Two bars tie the front and rear walls of a wall-climbing crawler together, and each end also anchors a bolt that clamps the blasting head and carries a safety line. The walls' inner faces stand 230 mm apart. Measured from the tank's surface, each wall has a 17.5 mm hole for an M16 bolt at 162 mm and a countersunk M5 hole at 181 mm, one above the other; the bolt reaches 24 mm past the wall. Cables cross above 198 mm, and the head rises to 125 mm. Tightening pulls the bolt with 22 kN, and a fall adds 6,500 N in any direction, acting 61 mm beyond the bar's end. Make 80 a year for outdoor use in spray.

A plain bar does this job: 6061-T6 flat, 25 x 45 mm, sawn to 230 mm and tapped in both ends. The M16 threads are 28 mm deep, because aluminium needs more length than steel and the bolt enters 24 mm. An M5 thread above each holds the bar in place while the head's bolts are out.

Seven upright 18 mm holes lighten the middle. They leave 3.5 mm on each side, or 315 mm² of section. A fall along the bar then makes 6,500 / 315 = 21 MPa. Sideways, 6,500 N x 61 mm is 400 N m on 2,940 mm³, or 135 MPa even if the wall gives no help. Toward the tank or away from it is worse: the same moment falls on 2 x 3.5 x 45² / 6 = 2,360 mm³ and makes 168 MPa. Worst is a slanting pull between these two, as both stresses add in the bar's corners: up to √(135² + 168²) = 215 MPa. The alloy yields at about 240. The outermost holes stop short of the M16 drill points, so the loaded threads stay in solid metal.

The part in build123d (millimetres):

```python
"""Cross member."""

from itertools import groupby
from math import radians, tan
from typing import NamedTuple
from build123d import *

SIDES = (-1, 1)  # left and right, or rear and front
UP = (0, 0, 1)
DOWN = (0, 0, -1)
RIGHT = (1, 0, 0)
AHEAD = (0, 1, 0)
STANDING = (Align.CENTER, Align.CENTER, Align.MIN)
PITCH = {3: 0.5, 4: 0.7, 5: 0.8, 6: 1, 8: 1.25, 10: 1.5, 12: 1.75, 16: 2, 20: 2.5}  # ISO 261 coarse
PLATE = 10
BODY_Y = 125
BAY_Y = BODY_Y - PLATE
EDGE_THREAD = 12
CROSS_W = 25
CROSS_Z = (145, 190)
CROSS_SCREW_Z = 181
LIGHTENING_D, LIGHTENING_Y = 18, range(-63, 64, 21)  # upright holes in the cross members
CLAMP_Z = 162
CLAMP_D = 16
CLAMP_THREAD = 28


class Bore(NamedTuple):
    """A drilled hole. depth: of the full diameter. end: "point", "flat" or "through". sink: the mouth of a countersink or cone seat of that angle."""

    at: tuple
    along: tuple
    d: float
    depth: float
    end: str = "through"
    sink: float = 0
    tap: float = 0
    pitch: float = 0
    tap_depth: float = 0
    reamed: bool = False
    angle: float = 90


def tapped(size, at, along, depth=PLATE, pitch=0):
    pitch = pitch or PITCH[size]
    return Bore(at, along, round(size - pitch + 0.01, 1), depth, tap=size, pitch=pitch, tap_depth=depth)


def blind(size, at, along, thread, depth=0, pitch=0, end="point"):
    hole = tapped(size, at, along, thread, pitch)
    return hole._replace(depth=depth or round(thread + 3 * hole.pitch), end=end)


def drill(holes):
    """Cuts the holes into the part that is being built; threads are plain, at the major diameter."""
    for _, alike in groupby(sorted(holes, key=lambda h: h[2:]), key=lambda h: h[2:]):
        alike = list(alike)
        h = alike[0]
        with Locations(*[facing(each.at, each.along) for each in alike]):
            Cylinder(h.d / 2, h.depth, align=STANDING, mode=Mode.SUBTRACT)
            if h.tap:
                Cylinder(h.tap / 2, h.tap_depth, align=STANDING, mode=Mode.SUBTRACT)
            if h.sink:
                Cone(h.sink / 2, 0, h.sink / 2 / tan(radians(h.angle / 2)), align=STANDING, mode=Mode.SUBTRACT)
            if h.end == "point":
                with Locations((0, 0, h.depth)):
                    Cone(h.d / 2, 0, h.d / 2 / tan(radians(59)), align=STANDING, mode=Mode.SUBTRACT)


def facing(point, way, turn=0):
    """A place whose z axis points that way."""
    return Location(Plane(origin=point, x_dir=UP if abs(way[0]) == 1 else AHEAD if way[0] else RIGHT, z_dir=way)) * Rot(0, 0, turn)


CROSS_HOLES = [
    *[blind(CLAMP_D, (0, end * BAY_Y, CLAMP_Z), (0, -end, 0), CLAMP_THREAD) for end in SIDES],
    *[blind(5, (0, end * BAY_Y, CROSS_SCREW_Z), (0, -end, 0), EDGE_THREAD) for end in SIDES],
    *[Bore((0, y, CROSS_Z[1]), DOWN, LIGHTENING_D, CROSS_Z[1] - CROSS_Z[0]) for y in LIGHTENING_Y],
]

with BuildPart() as bar:
    with Locations((0, 0, CROSS_Z[0])):
        Box(CROSS_W, 2 * BAY_Y, CROSS_Z[1] - CROSS_Z[0], align=STANDING)
    drill(CROSS_HOLES)

result = bar.part
```
